- Rear wall of the sensor head at the top of a truck's mast, and the only part by which the head is held.
- Datum: truck centre line, and the upper face of the head's floor sheet.
- Two square lugs on the mast, 35 mm wide, carry it. Their M8 threads are 130 either side and 43 up. Lugs and head are both welded, so their positions vary slightly.
- It closes the gap between side walls 466 apart, and from the floor sheet to the lid's underside, 126 up.
- Four leads of 3 to 6 mm come up behind it on the right, outside the lug, and enter through a bought grommet for a 40 mm hole.
- The head weighs about 8 kg and hangs some 100 mm out from this wall.
- 300 a year.

Everything in the head hangs on two screws, so this wall is 4 mm S235. It is a flat blank, 466 x 126 mm, laser-cut and welded to the side walls and the floor.

The head's weight gives 8 x 9.81 x 0.1 = 8 N m. The wall bears on the lugs' flat faces, and their lower edges lie 17.5 mm below the screws. At rest each screw is pulled with about 8 / 2 / 0.0175 = 230 N, small for M8 even with shocks.

The screw holes are 10 mm rather than a close fit. That gives 1 mm of play in every direction to level the head on welded lugs.

The 40 mm cable hole is centred 195 to the right and 90 up. There it clears the lug by 27 mm and leaves 16 mm of metal under the lid.

The model, in CadQuery:

```python
"""Head back, seen from inside the head.

x = 0 is the truck's centre line. y is the height over the ground: the upper face of the head's floor sheet lies at y = 1865.
z = 0 is the face that bears on the lugs.
"""

import cadquery as cq

TOP_TIE_Z = 1908
HEAD_LUGS = [(-130, TOP_TIE_Z), (130, TOP_TIE_Z)]
SHEET, BACK_T = 2, 4
HEAD_GROMMET = (195, 1955)
HEAD_HALF = 235
HEAD_BOTTOM = 1863
HEAD_TOP = 1995

back = (
    cq.Workplane("XY")
    .moveTo(0, (HEAD_BOTTOM + SHEET + HEAD_TOP - BACK_T) / 2)
    .rect(2 * (HEAD_HALF - SHEET), HEAD_TOP - BACK_T - HEAD_BOTTOM - SHEET)
    .pushPoints(HEAD_LUGS)
    .circle(10 / 2)
    .pushPoints([HEAD_GROMMET])
    .circle(40 / 2)
    .extrude(BACK_T)
)

result = back
```
